This plate carries everything on a small solar toy car, and 200,000 are needed a year. Take the middle of its underside as datum, x toward the rear. Four axle brackets screw on from below, at x = ±22.5 and ±27.5, y = ±16.25. On top lies a motor, centred on x = 17.5 and reaching from y = -17.3 to 4 with its tags; it must rest 2.5 mm above the datum for its gears to mesh. Its strap is screwed down at (7.5, -7.5) and (27.5, -12.5). A solar panel sticks on top by a 30 x 20 mm pad centred on x = -10. All screws are 2 mm thread-forming. Construction-set pieces with 5 mm hole pitch should also fit. A pinion turns beyond y = -20.1. Children press down with 50 N near the middle, between axles 50 mm apart, and the car stands in the sun at up to 60 °C.

The motor's seat sets the thickness at 2.5 mm. A flat plate full of holes suits an open-and-shut mould, and ABS takes thread-forming screws, so it is injection moulded with 1° of draft on its edges and windows.

The plate is 60 x 37.5 mm. Its 92 holes are 1.7 mm, pilots for the 2 mm thread, opened to 2 mm at the mouths to start the screw. They follow the 5 mm pitch, except that the outer rows stand 3.75 mm from their neighbours and 2.5 mm from the edge.

Under the panel the plate is closed but for its holes. Two windows of 30 x 8.75 mm there would save about 1.2 g of plastic and still leave a 10 mm centre rib for the panel's pad, but they would make too weak a section: 20 mm of plate less four holes is 13.2 mm. With 50 N at the exact middle, 25 x 22.5 = 563 N mm would give about 41 MPa there, roughly the yield of ABS at room temperature. At 60 °C ABS yields at about 30 MPa, so such a plate would be overstressed by about a third when a child presses on a car that has stood in the sun. Closed, with the rows of holes running on, 37.5 mm less eight holes leaves 23.9 mm, and the stress is about 23 MPa. That spot still needs a test, at 60 °C. The only windows are two of 9.5 x 5.5 mm near the rear axle, where the same push bends the plate far less.

The part in FreeCAD (millimetres):

```python
"""Chassis plate."""

import math

import FreeCAD as App
import Part
from FreeCAD import Vector

DRAFT = 1
GRID = 5
PLATE_L, PLATE_W, PLATE_T = 60, 37.5, 2.5
PLATE_CORNER, PLATE_EDGE = 0.8, 0.3
HOLE_D, HOLE_LEAD = 1.7, 0.15  # 2 at the mouths, a pilot for the screws below them
EDGE_ROW = PLATE_W / 2 - GRID / 2
COLUMNS = [GRID * (i - 5.5) for i in range(12)]
ROWS = [-EDGE_ROW, *(GRID * (i - 2.5) for i in range(6)), EDGE_ROW]
WINDOW_X, WINDOW_Y, WINDOW_L, WINDOW_W = 20, 7.5, 9.5, 5.5  # none near the middle, where a child's push bends the plate most
WINDOW_CORNER = 0.3
WINDOWS = [(WINDOW_X, s * WINDOW_Y, WINDOW_L, WINDOW_W) for s in (-1, 1)]
HOLES = [(x, y) for x in COLUMNS for y in ROWS
         if not any(abs(x - wx) < l / 2 and abs(y - wy) < w / 2 for wx, wy, l, w in WINDOWS)]


def rounded_rectangle(length, width, radius, z):
    """A wire centred on the z axis, at height z."""
    x, y = length / 2, width / 2
    cx, cy = x - radius, y - radius
    up = Vector(0, 0, 1)
    return Part.Wire([
        Part.makeLine(Vector(x, -cy, z), Vector(x, cy, z)),
        Part.makeCircle(radius, Vector(cx, cy, z), up, 0, 90),
        Part.makeLine(Vector(cx, y, z), Vector(-cx, y, z)),
        Part.makeCircle(radius, Vector(-cx, cy, z), up, 90, 180),
        Part.makeLine(Vector(-x, cy, z), Vector(-x, -cy, z)),
        Part.makeCircle(radius, Vector(-cx, -cy, z), up, 180, 270),
        Part.makeLine(Vector(-cx, -y, z), Vector(cx, -y, z)),
        Part.makeCircle(radius, Vector(cx, -cy, z), up, 270, 360),
    ])


def drafted_block(length, width, radius):
    """A rounded block as high as the plate, narrowing upward by the draft."""
    inset = PLATE_T * math.tan(math.radians(DRAFT))
    bottom = rounded_rectangle(length, width, radius, 0)
    top = rounded_rectangle(length - 2 * inset, width - 2 * inset, radius - inset, PLATE_T)
    return Part.makeLoft([bottom, top], True, True)


def lead_in(z, d, size, way):
    """A 45 degree chamfer at the mouth of a hole that runs from z toward way (+1 or -1)."""
    return Part.makeCone(d / 2 + size, d / 2, size, Vector(0, 0, z), Vector(0, 0, way))


plate = drafted_block(PLATE_L, PLATE_W, PLATE_CORNER)
top_edges = [e for e in plate.Edges if all(abs(v.Z - PLATE_T) < 1e-4 for v in e.Vertexes)]
plate = plate.makeFillet(PLATE_EDGE, top_edges)

for x, y, length, width in WINDOWS:
    plate = plate.cut(drafted_block(length, width, WINDOW_CORNER).translated(Vector(x, y, 0)))

hole = Part.makeCylinder(HOLE_D / 2, PLATE_T).multiFuse([
    lead_in(0, HOLE_D, HOLE_LEAD, 1),
    lead_in(PLATE_T, HOLE_D, HOLE_LEAD, -1),
]).removeSplitter()
plate = plate.cut([hole.translated(Vector(x, y, 0)) for x, y in HOLES])

result = plate
Part.show(result)
```
